Four of these fixed contacts stand in the socket of a toy's battery box, 1.8 mm apart, and meet the spring leaves of a plug.

Take the origin on the circuit board's top, in the plane of the contact face; Y up, Z away from the plug's leaf. The leaf is 1.2 mm wide, comes down from above and bears at about Y = 6.8 with roughly 1 N. It must slide on without catching. The board is 1.0 mm thick with a 0.9 mm plated hole at Z = 0.19 for soldering. A plastic header holds the contact up to Y = 2.5 in a slot 1.12 mm wide, from Z = 0 to 0.38. It backs the contact from Z = 0.38 on, up to Y = 7.1. Nothing may pass Y = 7.6 or Z = 1.6.

Current is 0.3 A, with 0.85 A at stall, and the plug is often pulled. The yearly number is 120,000.

Since the header backs the contact, it need not be springy. It needs a smooth face, good solder and a top that leads the leaf on.

I blank it from 0.38 mm brass strip, which fills the header's slot, bend it on a multi-slide and tin it for solder and contact.

The blade is 1.2 mm wide, like the leaf, and presses into the 1.12 mm slot with 0.08 mm of interference. It then stays upright while it is soldered. Pole to pole this leaves 0.6 mm of air.

It stands 7.5 mm high. The top bends back over the header with a 0.35 mm inside radius and ends at Z = 1.3. The leaf first meets this round and not a cut edge. The face below stays flat up to about Y = 6.8. The leaf bears just there, on the foot of the round, which leans back only about 5° at that point and is tinned like the face.

The tail is 0.6 mm wide, 0.71 across its corners, so it enters the 0.9 mm hole. It is 1.5 mm long and shows 0.5 mm under the board.

The model, in CadQuery:

```python
"""Socket blade. Its contact face on z = 0, the tail along -Y from its shoulder; the top is hooked back, to lead a plug's leaf on."""

import cadquery as cq

STUD_H = 1.7
GAP = 0.1  # the blade's top stays this far under the limit of Y = 7.6
BOX_H = 56
BOARD_T = 1
BOARD_Z = 49.1
POLE_W = 1.2
BLADE_T, BLADE_R, BLADE_HOOK, BLADE_TAIL = 0.38, 0.35, 1.3, (0.6, 1.5)
BLADE_H = BOX_H + STUD_H - GAP - BOARD_Z - BOARD_T

top = BLADE_H - BLADE_T / 2
bend = BLADE_R + BLADE_T / 2
path = (
    cq.Workplane("YZ")
    .moveTo(0, BLADE_T / 2)
    .lineTo(top - bend, BLADE_T / 2)
    .tangentArcPoint((top, BLADE_T / 2 + bend), relative=False)
    .lineTo(top, BLADE_HOOK)
    .wire()
)
tail = (
    cq.Workplane("XY")
    .box(*BLADE_TAIL, BLADE_T, centered=(True, False, False))
    .translate((0, -BLADE_TAIL[1], 0))
)
blade = (
    cq.Workplane("XZ")
    .center(0, BLADE_T / 2)
    .rect(POLE_W, BLADE_T)
    .sweep(path, transition="transformed")
    .union(tail)
)

result = blade
```
